- Purpose: cover the right half of a waterjet machine's side beam, shield the guides outside it and return spray to the tank inside it.
- Datum: beam's top face (height 0), beam's outer face (0, positive towards the tank), machine's middle. The beam is 100 mm wide; the half to be covered is 2900 mm long.
- M6 threads in the beam at 50 mm, at 390, 1170, 1950 and 2730 mm along.
- Box that closes the beam's end, from 2793 mm along: outer face at -92, top at -3.
- Guide bellows: outer face at -91, top at -8. A travelling plate passes at -100; the carrier behind it reaches up to -56. The bridge passes over at +6.
- Tank wall: inner face at +145, rim at -28. Tank covers start at +158.
- Tank end wall: 2675 mm along, rim at -28.
- Water stands at -88 while cutting. A partition allows nothing below -138.
- People lean and slide sheets on it. It is always wet.
- 60 a year, plus as many mirrored.

Folded 2 mm stainless 304 stays bright in spray without paint, and two bends make the whole section.

The top is 250 mm wide, from -95 to +155. Outside, a 50 mm lip drops over the bellows' top edge. It leaves 1 mm to the box at the beam's end, 2 mm to the bellows, 5 mm to the travelling plate and 8 mm above the carrier. Inside, a 135 mm apron hangs between the tank wall and the covers. Its edge is at -133, so it dips 45 mm into the raised water and closes the gap to splashes, yet stays above the partition's limit.

The apron would strike the tank's end wall. From 2665 mm onwards it is cut back to a 20 mm hem, which passes 10 mm over the rim.

Four 6.6 mm holes take button-head screws, whose low heads pass under the bridge. The bends have a 4 mm inside radius. The cut edges are broken because hands meet them.

CAD program (CadQuery, mm):

```python
"""Right cap. Two lengths butt in the middle of each side.

Drawn in the machine's place: z is the height over the floor, with the beam's top face at 868,
and y is measured from the machine's middle, with the beam's outer face at -1505.
"""

import cadquery as cq

CLEARANCE = {3: 3.4, 4: 4.5, 5: 5.5, 6: 6.6, 8: 9, 10: 11, 12: 13.5}
EDGE_BREAK = 0.3  # on the cut edges of sheet that a hand meets
SKIN, LONG_BEND = 2, 4  # sheet of all covers; inside radius of the long stainless folds

FRAME_L, FRAME_W, TOP = 5800, 3200, 870
END, FRONT = FRAME_L / 2, -FRAME_W / 2
BEAM_W = 100
BEAM_FACE = -1505
BEAM_Y = BEAM_FACE + BEAM_W / 2
CAP_W, CAP_LIP, CAP_APRON, CAP_HEM, APRON_END = 250, 50, 135, 20, 2665
CAP_BOLTS = [(780 * (k + 0.5), 0) for k in range(4)]

back = FRONT + CAP_W
bend = LONG_BEND + SKIN  # outside radius of the folds

# The folded sheet: apron, top and lip
part = (
    cq.Workplane("YZ")
    .moveTo(back, TOP - CAP_APRON)
    .lineTo(back, TOP - bend)
    .tangentArcPoint((back - bend, TOP), relative=False)
    .lineTo(FRONT + bend, TOP)
    .tangentArcPoint((FRONT, TOP - bend), relative=False)
    .lineTo(FRONT, TOP - CAP_LIP)
    .lineTo(FRONT + SKIN, TOP - CAP_LIP)
    .lineTo(FRONT + SKIN, TOP - bend)
    .tangentArcPoint((FRONT + bend, TOP - SKIN), relative=False)
    .lineTo(back - bend, TOP - SKIN)
    .tangentArcPoint((back - SKIN, TOP - bend), relative=False)
    .lineTo(back - SKIN, TOP - CAP_APRON)
    .close()
    .extrude(END)
)

# The apron stops short of the end and leaves a hem
part = part.cut(
    cq.Workplane("XY")
    .box(END - APRON_END, SKIN, CAP_APRON - CAP_HEM, centered=False)
    .translate((APRON_END, back - SKIN, TOP - CAP_APRON))
)

# Both rims of every cut face
part = (
    part.faces("|X or |Z")
    .filter(lambda f: f.Center().z < TOP - SKIN - 1)
    .edges()
    .filter(lambda e: abs(e.Length() - SKIN) > 0.01)
    .chamfer(EDGE_BREAK)
)

# Clearance holes for the M6 screws
part = (
    part.copyWorkplane(cq.Workplane("XY", origin=(0, BEAM_Y, TOP)))
    .pushPoints(CAP_BOLTS)
    .hole(CLEARANCE[6], SKIN + 0.5)
)

result = part
```
